Please design the upper body of a pool robot, 20,000 a year, for sun and chlorinated water. Datum: floor, midway between the low axles; y rearward, z up.

- Chassis flange: 340 wide, y -171 to 196, rising 7° rearward from z 114. Its screw towers end at z 197, at (±68, -134) and (±80, 166).
- The top rises 15° rearward through y -50, z 244. A basket hangs in it: flange 230 × 177, body 209 × 158. Water must drain past the flange.
- Clear lid, 252 wide: 4 mm hinge rod at y 43.3, z 278.3; two latch hooks in front, x ±33.5 to ±51.
- Deck plate, 2.5 thick, over the round rear, with a 67 mm outlet at (-24, 96).
- Handle feet: (±117, 80.5), z 274, M4.
- Cable sleeve: 13 mm, at (67, 103), flange 19 mm, under z 262.
- Floats, 30 × 90 × 80, inside at (±127, -15).

Handle or cable pulls up with 190 N.

The shell lives in sun and chlorine and has many seats in one skin, so it is moulded in ASA. It narrows from 342 mm at the hem to 270 at the rim and leaves the mould upward. The side walls are 3 mm at the hem, the roof 2.5.

A shelf 9 mm under the sloping plane of the top carries the basket's flange. Slots beside and behind the basket let water drain down. Two raked bars in the front rim catch the latch hooks, and a low wall behind the opening closes the gap under the lid.

The cable's pull goes into a boss, 19 mm across with a 13.2 mm hole. Spread over the 147 mm² under the sleeve's flange that is 1.3 MPa; near the hole it is more, but ASA bears many times that. The handle's feet stand on pads 4 mm thick. The deck lies in a recess, flush with the round back, and four cups take its posts, which are screwed from below. Hollow pegs hold the floats by a press fit.

The model, in CadQuery:

```python
"""Shell."""

from math import cos, radians, sin, tan
import cadquery as cq

DRAFT = 0.6
WALL, SKIN = 3, 2.5
BLEND, ROOT = 1.5, 0.8  # inside radii: between walls, and at the roots of ribs and bosses
BIG_PILOT = 3.3
BIG_HOLE = 4.6
BIG_BOSS = 8.4
SMALL_PILOT = 2.3
SMALL_BOSS = 6
M4_HOLE = 4.4
TOWER_Z = 197
FRONT_SCREWS, REAR_SCREWS = [(68, -134.2), (-68, -134.2)], [(80, 166), (-80, 166)]  # the front ones go in from above, under the basket's flange
TOP_LEAN, HEM_LEAN = 15, 7
TOP = cq.Plane((0, -50, 244), (1, 0, 0), (0, -sin(radians(TOP_LEAN)), cos(radians(TOP_LEAN))))
HEM = cq.Plane((0, -172, 114), (1, 0, 0), (0, -sin(radians(HEM_LEAN)), cos(radians(HEM_LEAN))))
LEDGE, STEP, LIP, SHELF = -2, -0.15, 1.5, -9
SHELL_ROWS = [
    (0, 197, 0, 165, 1), (55, 196, 45, 164, 1), (103, 190, 80, 156, 1), (143, 166, 108, 134, 1),
    (160, 130, 123, 104, 0.9), (167, 92, 130, 76, 0.55), (170, 52, 134, 48, 0.3), (171, 8, 135, 8, 0.3),
    (170, -43, 135, -43, 0.5), (168, -92, 134, -88, 0.7), (164, -123, 131, -113, 0.8), (155, -144, 124, -129, 0.8),
    (140, -158, 112, -141, 0.8), (120, -165, 98, -147, 0.7), (92, -169, 80, -150, 0.6), (50, -171, 45, -151.5, 0.6),
    (0, -172, 0, -152, 0.6)]
BACK_R, BACK_START, BACK_FALL = 90, 110, 50
OPENING_HALF, OPENING_FRONT, OPENING_REAR, OPENING_R = 121, -93, 91, 46
HOOK_IN, HOOK_OUT, HOOK_RAKE, KEEPER = 33.5, 51, 32, (-99.4, -6.9)  # barb and keeper meet square to the line to the latch's pivot, so that no load turns it open
SILL_Y, SILL_TOP, LID_PLAY = 37.8, 4.1, 0.3  # the wall behind the well, which the shut lid closes on
DECK_FRONT, DECK_REAR, CELL_X, CELL_Y = 54, 154, 9, 6
DECK_SCREWS, DECK_SEAT = [(90, 70, 258), (-90, 70, 258), (76, 132, 243), (-76, 132, 243)], 3
OUTLET = (-24, 96)
OUTLET_R = 33.5
CABLE_AT = (67, 103)
SLEEVE_D = 13
SLEEVE_SEAT = 262
SLEEVE_NECK = 11
AIR_VENTS, AIR_VENT_D = [(x, DECK_FRONT + 7 + 4 * CELL_Y) for x in (-11 * CELL_X, 11 * CELL_X)], 4.6  # they let the air out as it sinks
FLOAT_AT = (127, -15)
FLOAT_TOP = 205
PEG_D = 11
HANDLE_Y = 66.5
HANDLE_Z = 274
HANDLE_DEPTH = 27
HANDLE_SEAM = 22
HANDLE_OUT = 124
HANDLE_IN = 109.5
HANDLE_SCREW = ((HANDLE_OUT + HANDLE_IN) / 2, HANDLE_Y + 14)
HINGE = (99, 9)
HINGE_ROD_D = 4
BLOCK_IN, BLOCK_W, BLOCK_R, BLOCK_Z, BLOCK_SCREW, BLOCK_SEAT = 66, 24, 6.5, 267, 83.5, 276.5
LID_HALF = 126
LID_H = 19
LID_BREAK = 62
BASKET_HALF, BASKET_FRONT, BASKET_REAR, BASKET_R = 104.5, -80, 78.2, 36
RIM_REAR = 86.5
SIDES = (-1, 1)


def slope(height, angle=DRAFT):
    return height * tan(radians(angle))


def polar(radius, angle, centre=(0, 0)):
    return centre[0] + radius * cos(radians(angle)), centre[1] + radius * sin(radians(angle))


def both(x, *rest):
    return [(side * x, *rest) for side in SIDES]


def level(z):
    """A level plane that looks up."""
    return cq.Plane((0, 0, z), (1, 0, 0), (0, 0, 1))


def top(z):
    """The leaning top's plane, raised by z."""
    return cq.Plane(TOP.toWorldCoords((0, 0, z)), TOP.xDir, TOP.zDir)


def across(x):
    """A plane across the robot, with the leaning top's Y and Z as its own axes."""
    return cq.Plane(TOP.toWorldCoords((x, 0, 0)), TOP.yDir, TOP.xDir)


def outline(plane, *corners):
    """A closed outline through corners (u, v) or (u, v, radius)."""
    points, path = [cq.Vector(*c[:2]) for c in corners], cq.Workplane(plane)
    for k, p in enumerate(points):
        radius = corners[k][2] if len(corners[k]) > 2 else 0
        a, b = (points[k - 1] - p).normalized(), (points[(k + 1) % len(points)] - p).normalized()
        half = a.getAngle(b) / 2
        start = p + a * (radius / tan(half))
        path = path.lineTo(start.x, start.y) if k else path.moveTo(start.x, start.y)
        if radius:
            path = path.threePointArc(p + (a + b).normalized() * (radius / sin(half) - radius), p + b * (radius / tan(half)))
    return cq.Workplane(plane).add(cq.Face.makeFromWires(path.close().val()))


def mirrored(plane, *half):
    """An outline from its right half."""
    return outline(plane, *half, *[(-c[0], *c[1:]) for c in reversed(half)])


def plan(plane, half, front, rear, front_r=0, rear_r=0):
    return mirrored(plane, (half, front, front_r), (half, rear, rear_r))


def patch(plane, u0, u1, v0, v1, radius=0):
    u0, u1 = sorted((u0, u1))
    return outline(plane, (u0, v0, radius), (u1, v0, radius), (u1, v1, radius), (u0, v1, radius))


def loft(*sections):
    return cq.Workplane(obj=cq.Solid.makeLoft([section.wires().val() for section in sections]))


def sheer(section, height):
    """A leaning outline drawn straight up, or down if height is negative."""
    return cq.Solid.extrudeLinear(section.val(), cq.Vector(0, 0, height))


def posts(diameter, height, points, draft=DRAFT, way=1):
    """Bosses or cored holes that narrow along their axis, which looks up, or down if way is -1."""
    return cq.Compound.makeCompound([
        cq.Solid.makeCone(diameter / 2, diameter / 2 - slope(height, draft), height, cq.Vector(*p), cq.Vector(0, 0, way))
        for p in points])


def holes(diameter, depth, points, way=1):
    return cq.Compound.makeCompound([
        cq.Solid.makeCylinder(diameter / 2, depth, cq.Vector(*p), cq.Vector(0, 0, way)) for p in points])


def sharp_corners(body, kind=None):
    """The edges at which the body's faces, or those of one kind, meet their neighbours in a sharp outside corner."""
    solid = body.val()

    def sharp(edge):
        faces = edge.ancestors(solid, "Face").Faces()
        if len(faces) < 2 or (kind and kind not in [face.geomType() for face in faces]):
            return False
        at = edge.positionAt(0.5)
        a, b = faces[0].normalAt(at), faces[1].normalAt(at)
        return a.cross(b).Length > 0.3 and not solid.isInside(at + (a - b) * 0.02)

    return body.edges().filter(sharp)


def height_on(plane, y):
    return plane.origin.z - (y - plane.origin.y) * plane.zDir.y / plane.zDir.z


def skin_ring(rise, inset=0):
    """The shell's outline part of the way from its hem (0) to its rim (1)."""
    def points(t):
        half = [cq.Vector(x0, y0) + cq.Vector(x1 - x0, y1 - y0) * (b * t + (1 - b) * t ** 3) for x0, y0, x1, y1, b in SHELL_ROWS]
        return half + [cq.Vector(-p.x, p.y) for p in half[-2:0:-1]]

    ring, guide, spacing, moved = points(rise), points(0.5), [0.0], []
    for k, p in enumerate(ring):
        after = (k + 1) % len(ring)
        spacing.append(spacing[-1] + (guide[after] - guide[k]).Length)
        way = ((p - ring[k - 1]).normalized() + (ring[after] - p).normalized()).normalized()
        x, y = p.x + way.y * inset, p.y - way.x * inset
        moved.append(cq.Vector(x, y, (1 - rise) * height_on(HEM, y) + rise * height_on(top(LEDGE), y)))
    return cq.Workplane(obj=cq.Wire.assembleEdges([cq.Edge.makeSpline(moved, periodic=True, parameters=spacing)]))


BACK_CENTRE = TOP.toWorldCoords((0, BACK_START, LEDGE - BACK_R)).toTuple()[1:]
HINGE_AT = TOP.toWorldCoords((0, *HINGE)).toTuple()[1:]


def under_top(depth):
    """All that lies more than depth under the leaning top and the round back."""
    radius, start, end = BACK_R - depth, 90 + TOP_LEAN, 90 - BACK_FALL
    arc = [polar(radius, angle, BACK_CENTRE) for angle in (start, (start + end) / 2, end)]
    front, rear = polar(-300, TOP_LEAN, arc[0]), polar(130, -BACK_FALL, arc[2])
    return (
        cq.Workplane("YZ", origin=(-200, 0, 0))
        .moveTo(*arc[0])
        .threePointArc(arc[1], arc[2])
        .lineTo(*rear)
        .lineTo(rear[0], 50)
        .lineTo(front[0], 50)
        .lineTo(*front)
        .close()
        .extrude(400)
    )


def back_drum(depth):
    """The cylinder of the round back, depth under its skin."""
    return cq.Workplane(cq.Plane((-200, *BACK_CENTRE), (0, 0, -1), (1, 0, 0))).circle(BACK_R - depth).extrude(400)


def deck_plan(z, more=0):
    inner, corner = HANDLE_IN - 3 + more, HANDLE_Y + HANDLE_DEPTH + 4 - more
    return mirrored(level(z), (inner, DECK_FRONT - more, 4), (inner, corner, 2), (117 + more, corner, 2), (107 + more, 131, 40), (82 + more / 2, DECK_REAR + more, 30))


def well_plan(z, half, front, rear, radius, corner):
    return mirrored(top(z), (half, front, radius), (half, rear - corner), (half - corner, rear))


def shelf_openings(z):
    """The room for the basket, and beside and behind it the ways by which the top filter's water gets down to the pump."""
    plane = top(z)
    return [plan(plane, BASKET_HALF + 2, BASKET_FRONT - 2, BASKET_REAR + 3, BASKET_R + 2, 12),
            plan(plane, OPENING_HALF - 3.4, -40, 62, 3, 3), plan(plane, 85, 70, RIM_REAR - 1.5, 0, 3)]


def hook_notch(side):
    return patch(level(222), side * (HOOK_IN - 1), side * (HOOK_OUT + 4), -147.1, -134.4).extrude(-17, taper=DRAFT)


def lid_height(y, depth=0):
    """The lid's rear slope, or depth under it."""
    return LID_H - depth - (y - LID_BREAK) * (LID_H - HINGE[1] - 5) / (HINGE[0] - LID_BREAK)


def rear_sill():
    """The wall behind the well, and the cheeks that fill the cut ends of the lid's skirt."""
    def up_to(x0, x1, *line):
        return outline(across(x0), *line, (line[-1][0], -15), (line[0][0], -15)).extrude(x1 - x0)

    outer, skirt, side_of_block = LID_HALF - 1.6, LID_HALF - 6.2, BLOCK_IN + BLOCK_W + 0.5
    under_lid = [(y, lid_height(y, SKIN + LID_PLAY)) for y in (80, 110)]
    under_skirt = [(y + LID_PLAY / 2, z - LID_PLAY) for y, z in (SKIRT_END[0], *SKIRT_END[:1:-1])]
    room_under_lid = up_to(-skirt, skirt, *under_lid).union(up_to(-140, 140, *under_skirt))
    sill = (
        plan(level(261), BLOCK_IN - 0.4, SILL_Y, SILL_Y + 3.1)
        .extrude(22, taper=DRAFT)
        .intersect(cq.Workplane(top(SILL_TOP)).rect(400, 400).extrude(-100))
    )
    for side in SIDES:
        sill = sill.union(
            patch(level(261), side * side_of_block, side * outer, SILL_Y, SILL_Y + 3.1)
            .extrude(22, taper=DRAFT)
            .union(patch(level(261), side * (outer - WALL), side * outer, SILL_Y - 10, SILL_Y + 3.1).extrude(22, taper=DRAFT))
            .intersect(room_under_lid)
        )
    return sill


SKIRT_END = [(82, -1), (110, -1), (110, 11.3), (96, 11.3)]  # where the skirt is cut back, to swing clear

under, low = LEDGE - SKIN, SHELF - SKIN
lip_y, lip_z = KEEPER
keeper = [(lip_y - (under - lip_z) / tan(radians(HOOK_RAKE)), under), KEEPER, (lip_y + 0.3, lip_z + 0.3), (lip_y - 1.25, STEP), (lip_y - 1.55, STEP), (lip_y - 3, LEDGE - 0.3)]
pads = [patch(level(HANDLE_Z), side * (HANDLE_IN - 1), side * (HANDLE_OUT + 0.5), HANDLE_Y - 2, HANDLE_Y + HANDLE_DEPTH + 1, 2) for side in SIDES]
seats = [patch(level(BLOCK_Z), side * (BLOCK_IN - 0.4), side * (BLOCK_IN + BLOCK_W + 0.4), HINGE_AT[0] - BLOCK_R - 0.5, HINGE_AT[0] + BLOCK_R + 0.7) for side in SIDES]

deck_shelf = deck_plan(215, 3.4).extrude(65, taper=DRAFT).cut(back_drum(2 * SKIN))

deck_recess = deck_plan(280, 0.8).extrude(-65, taper=DRAFT).cut(back_drum(SKIN))
deck_recess = deck_recess.faces("%CYLINDER").edges().fillet(ROOT)

well = loft(
    well_plan(SHELF, OPENING_HALF - 3, OPENING_FRONT + 0.7, OPENING_REAR - 3.2, OPENING_R, 13),
    well_plan(LIP, OPENING_HALF, OPENING_FRONT, OPENING_REAR, OPENING_R, 14))
well = well.faces(cq.selectors.DirectionMinMaxSelector(TOP.zDir, False)).edges().fillet(0.6)

well_wall = loft(
    well_plan(low, OPENING_HALF - 1, OPENING_FRONT - 1.8, OPENING_REAR - 1.4, OPENING_R + 2, 14),
    well_plan(LEDGE, OPENING_HALF + 1.7, OPENING_FRONT - 2.3, OPENING_REAR + 1.6, OPENING_R + 2, 15))
well_wall = well_wall.union(well_plan(under, OPENING_HALF + 3, OPENING_FRONT - 4.2, OPENING_REAR + 3, OPENING_R + 3, 15).extrude(WALL))
flange = well_wall.faces().filter(lambda f: len(f.innerWires()) > 0).val()
well_wall = well_wall.newObject(flange.innerWires()[0].Edges()).fillet(SKIN / 2)

room = loft(*[skin_ring(rise, inset) for rise, inset in ((-0.04, 3), (0.33, 3), (0.7, 3.2), (1.04, 3.7))])
room = room.intersect(under_top(SKIN))
room = sharp_corners(room).filter(lambda e: e.Center().z > height_on(HEM, e.Center().y)).fillet(BLEND)
room = (
    room.cut(well_wall)
    .cut(deck_shelf)
    .cut(posts(BIG_BOSS - 0.6, 35, [(x, y, TOWER_Z) for x, y in REAR_SCREWS], -DRAFT))
    .cut(posts(13.4, 25, [(x, y, z - DECK_SEAT) for x, y, z in DECK_SCREWS], -1))
    .cut(posts(SLEEVE_D + 6, SLEEVE_NECK, [(*CABLE_AT, SLEEVE_SEAT)], -1))  # it takes the cable's pull
)
room = sharp_corners(room, "CONE").fillet(ROOT)  # round the deck's shelf and the bosses
room = room.cut(posts(BIG_BOSS + 4, 18, [(x, y, TOWER_Z) for x, y in FRONT_SCREWS], -DRAFT))
# hollow pegs for the floats
peg_feet = both(*FLOAT_AT, FLOAT_TOP - 30)
room = room.cut(cq.Workplane(obj=posts(PEG_D, 80, peg_feet, -DRAFT)).cut(posts(PEG_D - 3.2, 80, peg_feet)))
for pad in pads:
    room = room.cut(pad.translate((0, 0, -4)).extrude(4))
for seat in seats:
    for shift in (0, 1.5):
        room = room.cut(seat.translate((0, shift, -WALL)).extrude(6))

shell = loft(*[skin_ring(rise) for rise in (0, 0.35, 0.7, 1.04)]).intersect(under_top(0))
shell = shell.union(loft(plan(top(LEDGE - 0.5), 131, -102.8, 96, 59), plan(top(STEP), 127.5, -101, 94.5, 56)))  # the lid's skirt lands here
shell = shell.union(loft(
    well_plan(STEP, OPENING_HALF + 2.2, OPENING_FRONT - 2.4, OPENING_REAR + 3, OPENING_R + 2.4, 13),
    well_plan(LIP, OPENING_HALF + 1.5, OPENING_FRONT - 1.5, OPENING_REAR + 2.5, OPENING_R + 1.5, 13)))
shell = shell.union(rear_sill())
for pad in pads:
    shell = shell.union(pad.extrude(-WALL))
for seat in seats:
    shell = shell.union(seat.extrude(-WALL))
for seat in seats:
    shell = shell.cut(seat.extrude(10))
shell = shell.cut(room).cut(deck_recess).cut(well)
for opening in shelf_openings(SHELF):
    shell = shell.cut(sheer(opening.translate((0, 0, 1)), -WALL - 1))
shell = shell.cut(sheer(plan(top(STEP), HOOK_OUT + 4, -99, -90), 3))
for side in SIDES:
    shell = shell.cut(hook_notch(side))
    shell = shell.union(outline(across(side * (HOOK_IN - 1.5)), *keeper).extrude(side * (HOOK_OUT - HOOK_IN + 6)))
vents = [patch(TOP, side * (x - half), side * (x + half), y - 0.8, y + 0.8) for side in SIDES for x, half, y in ((25, 5, -97.5), (16.5, 2, -102.6), (75.5, 2, -100.6))]
for vent in vents:
    shell = shell.cut(sheer(vent, -5.2))
shell = (
    shell.cut(posts(BIG_PILOT + 0.1, 17, [(x, y, TOWER_Z) for x, y in REAR_SCREWS]))
    .cut(posts(BIG_BOSS + 0.2, 25, [(x, y, TOWER_Z + WALL) for x, y in FRONT_SCREWS], -DRAFT))
    .cut(holes(BIG_HOLE, WALL, [(x, y, TOWER_Z) for x, y in FRONT_SCREWS]))
    .cut(posts(BIG_BOSS + 0.5, 25, DECK_SCREWS, -1))
    .cut(holes(BIG_HOLE, DECK_SEAT, DECK_SCREWS, way=-1))
)
saddles = [patch(level(BLOCK_Z), side * (BLOCK_IN + 0.3), side * (BLOCK_IN + 2.6), HINGE_AT[0] - 1.95, HINGE_AT[0] + 1.95) for side in SIDES]
for saddle in saddles:
    shell = shell.union(saddle.extrude(HINGE_AT[1] - HINGE_ROD_D / 2 - 0.03 - BLOCK_Z, taper=DRAFT))
shell = (
    shell.union(posts(SMALL_BOSS, BLOCK_SEAT - 2 - BLOCK_Z, both(BLOCK_SCREW, HINGE_AT[0], BLOCK_Z)))
    .cut(posts(SMALL_PILOT + 0.05, 8.5, both(BLOCK_SCREW, HINGE_AT[0], BLOCK_SEAT - 2), way=-1))
    .cut(holes(M4_HOLE, 4, both(*HANDLE_SCREW, HANDLE_Z), way=-1))
)
x, y = HANDLE_SCREW[0], HANDLE_Y + HANDLE_SEAM  # room for the gate's mark on the handle back
shell = (
    shell.cut(patch(level(HANDLE_Z), x - 5, x + 5, y - 1, y + 3, 1).extrude(-0.7, taper=10))
    .cut(posts(2 * OUTLET_R + 9, 35, [(*OUTLET, 280)], 1, way=-1))
    .cut(posts(SLEEVE_D + 0.2, SLEEVE_NECK, [(*CABLE_AT, SLEEVE_SEAT)]))
    .cut(posts(AIR_VENT_D + 2, 15, [(*at, 280) for at in AIR_VENTS], 1, way=-1))
)

result = shell
```
